This hub joins a chain sprocket to the 30 mm drive shaft of a bucket elevator and keeps it from wandering along the shaft. The sprocket is 8 mm thick with a 50 mm bore, and its middle plane lies 14 mm outward from the middle of the shaft's key, which is 8 x 7 x 32 mm and sunk 4 mm; on one side of the machine another wheel's hub begins level with the sprocket's outer face, so nothing may stand out beyond that. It turns at up to 23 rpm in a dry food plant, must carry 96 N m if one of the two chains takes a whole jam, and is needed 400 times a year.

The hub must centre the sprocket, carry the torque through the key and stay put on the shaft. It is turned from stainless 304 bar, with bore and spigot in one chucking so that they run true to each other; the keyway is broached.

The spigot is 49.9 mm across and 8 mm long, as long as the sprocket is thick, so the outer faces are level. Behind it a 58 mm body gives a shoulder about 4 mm wide, against which the sprocket sits square for welding.

The whole hub is 36 mm long and covers the key with 2 mm to spare at each end. The key bears with 96,000 / 16.5 / (3 x 24) = 81 MPa. Its slot is 3.3 mm deep in the hub, which leaves 0.3 mm over the key.

An M6 thread enters above the keyway, in the thick body, where it is 10.7 mm long. Its set screw presses on the key, and so doesn't mark the shaft.

The part in CadQuery (millimetres):

```python
"""Drive hub."""

import cadquery as cq

SPROCKET_T = 8
SHAFT_D = 30
KEY_W = 8
KEY_RISE = 3.3
DRIVE_HUB_D = 58
DRIVE_HUB_L = 36
DRIVE_SPIGOT = 50
SPIGOT_PLAY = 0.1


spigot = cq.Workplane("XY").cylinder(DRIVE_HUB_L, (DRIVE_SPIGOT - SPIGOT_PLAY) / 2)
body = cq.Workplane("XY", origin=(0, 0, -SPROCKET_T / 2)).cylinder(
    DRIVE_HUB_L - SPROCKET_T, DRIVE_HUB_D / 2
)

hub = (
    spigot.union(body)
    .faces(">Z")
    .workplane()
    .hole(SHAFT_D)
    .faces("<Z or >Z")
    .edges()
    .chamfer(1)
)

keyway = cq.Workplane("XY").box(
    SHAFT_D / 2 + KEY_RISE, KEY_W, 2 * DRIVE_HUB_L, centered=(False, True, True)
)
screw_hole = (
    cq.Workplane("YZ", origin=(0, 0, -SPROCKET_T / 2))
    .circle(6 / 2)
    .extrude(DRIVE_HUB_D / 2)
)

result = hub.cut(keyway).cut(screw_hole)
```
